Eight a year are needed of this body for a guided air slide, 6 bar and 50 mm stroke, on an indoor climbing robot. On its axis run a 13 mm long piston for a 16 mm bore, and at the ends a rear cap and front gland with 18 mm flanges, 4.4 and 6.4 thick, 4.5 mm noses and 1 mm bumpers, each kept by a 19 x 1 circlip (groove 20 x 1.1, 1.5 from the face); 8 mm guide rods at ±16 run in bushes 10 x 12, two each, over 30 mm from the front face, and together carry up to 121 N acting 65 mm beyond it. Measured from the rear face, a plate on one side brings M4 screws at 23 (±16) and 74 (±10) and 4 mm dowels at 34 (±16), standing 5 mm proud; the opposite side takes reed switches for a T-slot (neck 4, foot 6) and an M4 lead tie at 31, and two M5 fittings enter from one edge, each with an M5 restrictor screw behind it in the same thread, 5 to 9 mm deep.

The length adds up from the contents: 12.5 mm for circlip, cap, nose and bumper, 13 for the piston, 50 of stroke and 14.5 at the gland end make 90.

At eight a year I mill it from 6061-T6 flat bar, 45 by 28 mm, and ream the bore. Hard anodising gives the piston's ring a wearing surface. The 45 mm width leaves 1.5 mm outside the bush seats. Between seat and circlip groove only 1 mm remains, but the groove lies outside the seal and sees no pressure.

Each end steps from a 19 mm mouth to the 18 mm seat, so the O-ring passes the groove untouched. Cones at 30° ease rings into seat and bore. The M5 ports lie 9 mm off the axis, pass beside the guide holes and break into a 17 mm room round the nose.

One dowel gets a 4.02 mm hole, the other a slot 5 mm long, so their spacing need not be exact. The T-slot lies away from the ports.

The part in CadQuery (millimetres):

```python
"""Slide housing."""

import math
import cadquery as cq

M4 = (4, 0.7)
M5 = (5, 0.8)
M4_CORE = 3.3
M5_CORE = 4.2
DRILL_POINT = 140
LEAD_IN = 0.5
EDGE_BREAK = 0.3
BORE = 16  # hard anodised, and greased at assembly
SLIDE_STROKE = 50
HOUSING_W, HOUSING_T = 45, 28
GUIDE_X = 16
ROD_SEAT = 3  # depth of a rod's end in its plate
ROD_FLATS_L = 6.5
BUSH_D = 10
BUSH_SPAN = 30  # over both bushes; the front one goes in until the mandrel's collar meets the housing
GUIDE_WAY = 8.6  # behind the rear bush, which stops on its shoulder
MOUTH_D = 19
CLIP_GROOVE_D = 20
CLIP_GROOVE_W = 1.1
CLIP_LAND = 1.5
SEAT_D = 18  # seat of cap and gland, a step under the mouth, so that their O-rings pass the circlip's groove untouched
RAMP_ANGLE, RAMP_LEDGE = 30, 0.05  # the cones that ease the O-rings into seat and bore, and how far inside the wall before them they begin
CAP_FLANGE, GLAND_FLANGE = 4.4, 6.4
NOSE_L = 4.5
PORT_ROOM_D, PORT_ROOM_L = 17, 5  # the piston's rings go in clear of the port's edge
BUMPER_T = 1
PISTON_L = 13
PORT_Y, PORT_INSET, PORT_THREAD = -9, 2.6, 10.5
SLIDE_PORT_SIDE = 1
SLOT_X, SLOT_NECK, SLOT_W, SLOT_LIP, SLOT_DEPTH = 9, 4, 6, 2, 4.4  # T-slot for reed switches, on the side away from the ports
SLIDE_SCREW_Z = (23, 74)
SLIDE_DOWEL_Z = 34
FRONT_SCREW_X, FRONT_THREAD, FRONT_DRILL = 10, 8.5, 9.6  # the front pair is blind, between bore and bushes
HOUSING_TIE_X, HOUSING_TIE_Z = 10, 31  # a blind M4 beside the T-slot, for the tie of the moving leads
DOWEL_SLIP, DOWEL_SLOT_L, DOWEL_SLOT_DEPTH = 4.02, 5, 6  # a housing sits on one dowel by a hole, on the other by a slot
CLIP_DEPTH = CLIP_LAND + CLIP_GROOVE_W
CAP_SEAT, GLAND_SEAT = CLIP_DEPTH + CAP_FLANGE, CLIP_DEPTH + GLAND_FLANGE
PISTON_HOME = CAP_SEAT + NOSE_L + BUMPER_T
DEAD_LENGTH = PISTON_HOME + PISTON_L + BUMPER_T + NOSE_L + GLAND_SEAT
SLIDE_L = DEAD_LENGTH + SLIDE_STROKE
SLIDE_GAP = 10
GUIDES = (-GUIDE_X, GUIDE_X)


def point_length(d):
    return d / 2 / math.tan(math.radians(DRILL_POINT / 2))


def turned(*outline):
    """A body of revolution about z from its (radius, z) outline."""
    return cq.Workplane("XZ").polyline(outline).close().revolve(360, (0, 0, 0), (0, 1, 0))


def tapped_hole(thread, length, core, depth):
    """What drill and tap take out below z = 0."""
    return turned((0, 0), (thread[0] / 2, 0), (thread[0] / 2, -length), (core / 2, -length), (core / 2, -depth), (0, -depth - point_length(core)))


def lead_in(d, size=LEAD_IN):
    """The chamfer of a hole's mouth below z = 0."""
    return turned((0, 0), (d / 2 + size, 0), (d / 2, -size), (0, -size))


def at_points(tool, plane, points):
    """Copies of a tool at points of a workplane."""
    return plane.pushPoints(points).eachpoint(lambda loc: tool.val().moved(loc), True)


def housing_screws(along):
    """The rear and the front pair of a housing's screws, as (z, x)."""
    return [(z, i * x) for x, z in zip((GUIDE_X, FRONT_SCREW_X), along) for i in (-1, 1)]


def port_heights(length):
    return CAP_SEAT + PORT_INSET, length - GLAND_SEAT - PORT_INSET


def bush_depth(gap):
    """The bushes lie deep enough that their rod's flats never enter them."""
    return BUSH_SPAN + max(0, ROD_FLATS_L - ROD_SEAT - gap)


def ramp(wide, narrow, depth):
    """The (radius, z) ends of the cone that leads an O-ring from a wide bore into a narrow one."""
    start = wide / 2 - RAMP_LEDGE
    return (start, -depth), (narrow / 2, -depth - (start - narrow / 2) / math.tan(math.radians(RAMP_ANGLE)))


def end_room(depth):
    """Mouth, circlip groove, seat of that depth and the room round the port, below z = 0."""
    into_bore = ramp(PORT_ROOM_D, BORE, depth + PORT_ROOM_L)
    return turned((0, 0), (MOUTH_D / 2 + LEAD_IN, 0), (MOUTH_D / 2, -LEAD_IN), (MOUTH_D / 2, -CLIP_LAND), (CLIP_GROOVE_D / 2, -CLIP_LAND), (CLIP_GROOVE_D / 2, -CLIP_DEPTH),
                  *ramp(MOUTH_D, SEAT_D, CLIP_DEPTH), (SEAT_D / 2, -depth), (PORT_ROOM_D / 2, -depth), (PORT_ROOM_D / 2, -depth - PORT_ROOM_L), *into_bore, (0, into_bore[1][1]))


def housing_section(side):
    """The bar with its T-slot, which lies away from the ports."""
    return (
        cq.Sketch()
        .rect(HOUSING_W, HOUSING_T)
        .push([(-side * SLOT_X, (SLOT_DEPTH - HOUSING_T) / 2)])
        .rect(SLOT_NECK, SLOT_DEPTH, mode="s")
        .reset()
        .push([(-side * SLOT_X, (SLOT_LIP + SLOT_DEPTH - HOUSING_T) / 2)])
        .rect(SLOT_W, SLOT_DEPTH - SLOT_LIP, mode="s")
        .reset()
        .clean()
    )


def housing(length, gap, screws, side):
    """The rod comes out at +z, the mounting face is +y, and the ports are on that side of x."""
    rear, front = [end_room(depth) for depth in (CAP_SEAT, GLAND_SEAT)]
    port, mouth = tapped_hole(M5, PORT_THREAD, M5_CORE, HOUSING_W / 2), lead_in(BUSH_D, EDGE_BREAK)
    blind, mounts = tapped_hole(M4, FRONT_THREAD, M4_CORE, FRONT_DRILL), housing_screws(screws)
    front_end = cq.Workplane("XY", origin=(0, 0, length))
    mounting_face = cq.Workplane("ZX", origin=(0, HOUSING_T / 2, 0))
    slot_face = cq.Workplane("XZ", origin=(0, -HOUSING_T / 2, 0))
    port_face = cq.Workplane(cq.Plane(origin=(side * HOUSING_W / 2, 0, 0), xDir=(0, side, 0), normal=(side, 0, 0)))
    return (
        cq.Workplane("XY")
        .placeSketch(housing_section(side))
        .extrude(length)
        .faces("<X or >X or <Y or >Y")
        .edges()
        .chamfer(EDGE_BREAK)
        .copyWorkplane(front_end)
        .hole(BORE)
        .pushPoints([(x, 0) for x in GUIDES])
        .cboreHole(GUIDE_WAY, BUSH_D, bush_depth(gap))
        .cut(at_points(mouth, front_end, [(x, 0) for x in GUIDES]))
        .cut(rear.rotate((0, 0, 0), (1, 0, 0), 180))
        .cut(front.translate((0, 0, length)))
        .cut(at_points(port, port_face, [(side * PORT_Y, z) for z in port_heights(length)]))
        .copyWorkplane(mounting_face)
        .pushPoints(mounts[:2])
        .hole(M4[0], HOUSING_T / 2)
        .cut(at_points(blind, mounting_face, mounts[2:]))
        .cut(at_points(blind, slot_face, [(side * HOUSING_TIE_X, HOUSING_TIE_Z)]))
    )


plain = housing(SLIDE_L, SLIDE_GAP, SLIDE_SCREW_Z, SLIDE_PORT_SIDE)
result = (
    plain
    .copyWorkplane(cq.Workplane("ZX", origin=(0, HOUSING_T / 2, 0)))
    .pushPoints([(SLIDE_DOWEL_Z, -GUIDE_X)])
    .cskHole(DOWEL_SLIP, DOWEL_SLIP + 2 * EDGE_BREAK, 90, HOUSING_T / 2)
    .copyWorkplane(cq.Workplane("XZ", origin=(0, HOUSING_T / 2, 0)))
    .pushPoints([(GUIDE_X, SLIDE_DOWEL_Z)])
    .slot2D(DOWEL_SLOT_L, DOWEL_SLIP)
    .cutBlind(DOWEL_SLOT_DEPTH)
)
```
